- Foot of a clamp screw. It stands still on a steel bar while the screw turns, so that the bar is not dragged sideways.
- Datum: the bar's top face and the screw's axis.
- Bar: its flat top runs from 14.5 mm ahead of the axis, where a bevel begins, to 21 mm behind.
- Screw: ends in a 9 mm ball on a 7 mm neck. The neck begins to widen 6 mm above the ball's centre.
- The pad must tilt at least 5 degrees each way and stay on the ball when the screw is backed off.
- The screw is already in its nut when the pad is fitted from below.
- Load: 5.6 kN straight down; greased ball.
- Yearly need: 4,000.

Keeping the ball captive without an extra part calls for a lip that can be closed over it, so the pad is soft S235, turned from bar. It leaves the lathe with a straight collar, 13 mm outside and 9.2 mm inside. Once the ball is in, the top 3 mm is closed to an 8 mm mouth, smaller than the ball.

That mouth leaves 0.5 mm round the neck, enough for 7 degrees of tilt. The cup ends in the drill's 118 degree cone, so the ball seats on a ring and centres itself. There is 3.5 mm of metal under the cup.

The base is 21 mm across. It spreads 5.6 kN to 16 MPa on the bar and stops 4 mm short of the bevel. A 2 mm radius blends the collar into the base. The pad is zinc-plated before the lip is closed.

The part in OpenSCAD (millimetres):

```openscad
// Swivel pad. The lip is closed from the cup's width to the mouth once the ball is in.

$fn = 96;

pad_d = 21;
pad_rim = 1.5;
pad_shoulder = 3.5;
pad_blend = 2;
collar_d = 13;
pad_h = 12.5;

cup_d = 9.2;
cup_floor = 3.5;
cup_mouth = 8;
lip_h = 3;

drill_point = 118;

// Height of a twist drill's cone.
function point_height(d) = d / 2 / tan(drill_point / 2);

closed = (cup_d - cup_mouth) / 2;
lip = pad_h - lip_h;

// Arc that blends the sloping shoulder into the collar, from the rim upwards.
function shoulder_blend() =
    let (
        slope = atan((pad_shoulder - pad_rim) / ((pad_d - collar_d) / 2)),
        sweep = 90 - slope,
        x = collar_d / 2 + pad_blend,
        y = pad_shoulder + pad_blend * tan(sweep / 2),
        steps = ceil($fn * sweep / 360)
    )
    [for (i = [0 : steps])
        let (a = 180 + sweep * (1 - i / steps))
        [x + pad_blend * cos(a), y + pad_blend * sin(a)]];

module half() {
    polygon(concat(
        [[0, 0], [pad_d / 2, 0], [pad_d / 2, pad_rim]],
        shoulder_blend(),
        [
            [collar_d / 2, lip],
            [collar_d / 2 - closed, pad_h],
            [cup_mouth / 2, pad_h],
            [cup_d / 2, lip],
            [cup_d / 2, cup_floor + point_height(cup_d)],
            [0, cup_floor]
        ]
    ));
}

module pad() {
    rotate_extrude() half();
}

pad();
```
